The electrics of a soldering robot lie in its base. One strip at each side covers them and catches solder splashes. Sizes for the right side, in mm: x from the centre line, y from the stand's front, z from the floor.

- Strip's underside at z 806.5. It rests on a side plate from x 368 to 380 and on a housing wall from x 238 to 242.
- Covers y 58 to 720; its inner edge must lie under a cover that ends at x 233, and clear an end plate that ends at x 226.
- A carriage passes at z 811, out to x 245.5.
- Columns stand against the side plate, from x 380 outward, y 449 to 581.
- M4 threads at x 374, y 260, 480 and 700, and at x 354, y 71.
- Comes out to the rear for service. A fixed window shuts the back at y 845, from z 655 to 1195; it comes off with a tool.
- 220 V terminals lie under the right strip, so it must be earthed.
- Flux, hot solder, solvent.
- 400 a year, left and right together.

With the carriage passing 4.5 mm above the strip's underside, there is no room for an upturned edge. A flat sheet of 1.5 mm leaves 3 mm, and it spans only 126 mm between its supports, so it needs no fold.

Stainless 304, polished, lets solder and flux be wiped off, where paint would burn. Bare, it is also earthed through its screws. It is laser cut, 153 x 662 mm. The inner edge at x 227 lies 6 mm under the cover and 1 mm from the end plate.

Four plain 5.2 mm holes take the M4 screws with 0.6 mm of play each way, enough for a long strip on separately mounted parts. The outer edge, at x 380, just meets the columns, so along x the strip can shift inward only; the end plate leaves it 1 mm for that. Without countersinks or folds the strip has no top or bottom: turned over, it fits the left side. Once the mains plug is pulled, and the rear window and the strip's screws are out, it slides to the rear; with the window in place, its 662 mm would have only 125 mm to go.

The part in FreeCAD (millimetres):

```python
"""Side deck. Slides out to the rear; turned over, it is the left one. z = 0 is its upper face, 808 mm above the floor."""

import FreeCAD as App
import Part
from FreeCAD import Vector


def row(count, pitch, middle=0):
    return [middle + (k - (count - 1) / 2) * pitch for k in range(count)]


def grid(us, vs):
    return [(u, v) for u in us for v in vs]


BASE_W = 760
BASE_BACK = 720
SKIN = 1.5
SIDE_T = 12
DECK_FRONT = 58
SIDE_X = (BASE_W - SIDE_T) / 2
DECK_SCREW_Y = (260, 480, 700)
TAB_SCREWS = grid(row(2, 708), [71])
Y_X = 172
DECK_WINDOW = 110

SIDE_DECK_SCREWS = grid(row(2, 2 * SIDE_X), DECK_SCREW_Y) + TAB_SCREWS


def deck_strip(span, screws):
    """A flat strip under z = 0, as wide as span, with a 5.2 mm hole for each screw"""
    strip = Part.makeBox(span[1] - span[0], BASE_BACK - DECK_FRONT, SKIN, Vector(span[0], DECK_FRONT, -SKIN))
    corners = [e for e in strip.Edges if e.BoundBox.ZLength > SKIN / 2]
    strip = strip.makeFillet(1, corners)
    holes = [Part.makeCylinder(5.2 / 2, SKIN + 2, Vector(x, y, -SKIN - 1)) for x, y in screws]
    return strip.cut(holes)


deck = deck_strip((Y_X + DECK_WINDOW / 2, BASE_W / 2), [(x, y) for x, y in SIDE_DECK_SCREWS if x > 0])

result = deck
Part.show(result)
```
